Protect a robot's cable bundle where it enters the wrist.

- The bundle of cables and hoses is 35 mm thick. It comes round a tight bend, goes straight into a metal duct, and turns in it by up to 120° each way.
- Datum is the outer face of the cast hood over the duct. The hood is 5 mm thick there, with a cast hole of about 62 mm.
- Behind the hood, the duct's machined bore is 60 mm and continues well past 40 mm deep.
- The bundle runs parallel to the duct's axis but 10 mm off it.
- There is free room outside the hood to 80 mm in diameter and 10 mm high.
- No edge may chafe a cable, at either end.
- 500 robots a year, one in each.

The offset bundle needs a bore of at least 2 × (10 + 17.5) = 55 mm. With 60 mm of duct, that leaves little wall. I bore the liner to 56 mm and turn it to 59.7 mm outside, which gives a 1.85 mm wall and a thin film of glue. The duct supports the wall, so it needn't be stronger.

The sleeve goes 24 mm in from the hood's face, so 19 mm of it is glued in the machined bore. A collar of 72 mm, 6 mm high, stops it on the hood and covers the rough cast hole.

The collar's inner edge has a 7 mm radius, and the bundle bends over this bell mouth. At the far end the bore opens in a slight taper with a rounded start, so a moving cable finds no step. PA6 slides well against cable jackets, and turning from tube needs no mould at this volume.

The part in build123d (millimetres):

```python
"""J5 liner."""

import math
from build123d import *

CUT = Mode.SUBTRACT
HERE = Location()
DUCT_BORE = 60
GLUE_PLAY = 0.3
J5_LINER = (56, DUCT_BORE, 24, 72, 6)


def corners(points):
    """Each corner of an outline as (start, middle, end). A third number rounds it, or chamfers it if negative."""
    out = []
    for before, here, after in zip([points[-1], *points], points, [*points[1:], points[0]]):
        p, size = Vector(*here[:2]), here[2] if len(here) > 2 else 0
        a, b = (Vector(*before[:2]) - p).normalized(), (Vector(*after[:2]) - p).normalized()
        half = math.radians(a.get_angle(b)) / 2
        back = size / math.tan(half) if size > 0 else -size
        out.append((p + a * back, p + (a + b).normalized() * (size / math.sin(half) - size) if size > 0 else None, p + b * back))
    return out


def outline(points):
    if sum(p[0] * q[1] - p[1] * q[0] for p, q in zip(points, [*points[1:], points[0]])) < 0:
        points = points[::-1]
    turns, edges = corners(points), []
    for (start, middle, end), (following, _, _) in zip(turns, [*turns[1:], turns[0]]):
        if middle is not None:
            edges.append(Edge.make_three_point_arc(start, middle, end))
        elif (end - start).length > 1e-6:
            edges.append(Edge.make_line(start, end))
        if (following - end).length > 1e-6:
            edges.append(Edge.make_line(end, following))
    return Face(Wire(edges))


def revolved(profile):
    return revolve(Plane.XZ * outline([(p[0] / 2, *p[1:]) for p in profile]), Axis.Z, mode=Mode.PRIVATE).solid()


def turned(profile, at=HERE, mode=Mode.ADD):
    add(at * revolved(profile), mode=mode, clean=mode == Mode.ADD)


def drill(holes):
    tools = []
    for h in holes:
        mouth = [(h.tap, 0), (h.tap, -h.tap_depth), (h.d, -h.tap_depth)] if h.tap else [(h.d, 0)]
        tool = revolved([(0, 0), *mouth, (h.d, -h.depth), (0, -h.depth - (0 if h.flat else 0.3 * h.d))])
        tools += [h.at * Pos(*p) * tool for p in h.points]
    if tools:
        add(tools, mode=CUT, clean=False)


def liner(bore, seat, long, collar, high):
    """The section of a sleeve that is glued into its seat as far as its collar, with a bell mouth there and a tapered, rounded lip at the far end."""
    outside = seat - GLUE_PLAY
    return [(outside - 2, -long, 0.4), (outside, -long, 0.4), (outside, 0), (collar, 0), (collar, high, 0.5), (bore, high, (collar - bore) / 2 - 1), (bore, 8 - long, 20)]


profile = liner(*J5_LINER)
holes = ()
groove = None

with BuildPart() as part:
    turned(profile)
    if groove:
        turned(groove, mode=CUT)
    drill(holes)

result = part.part
```
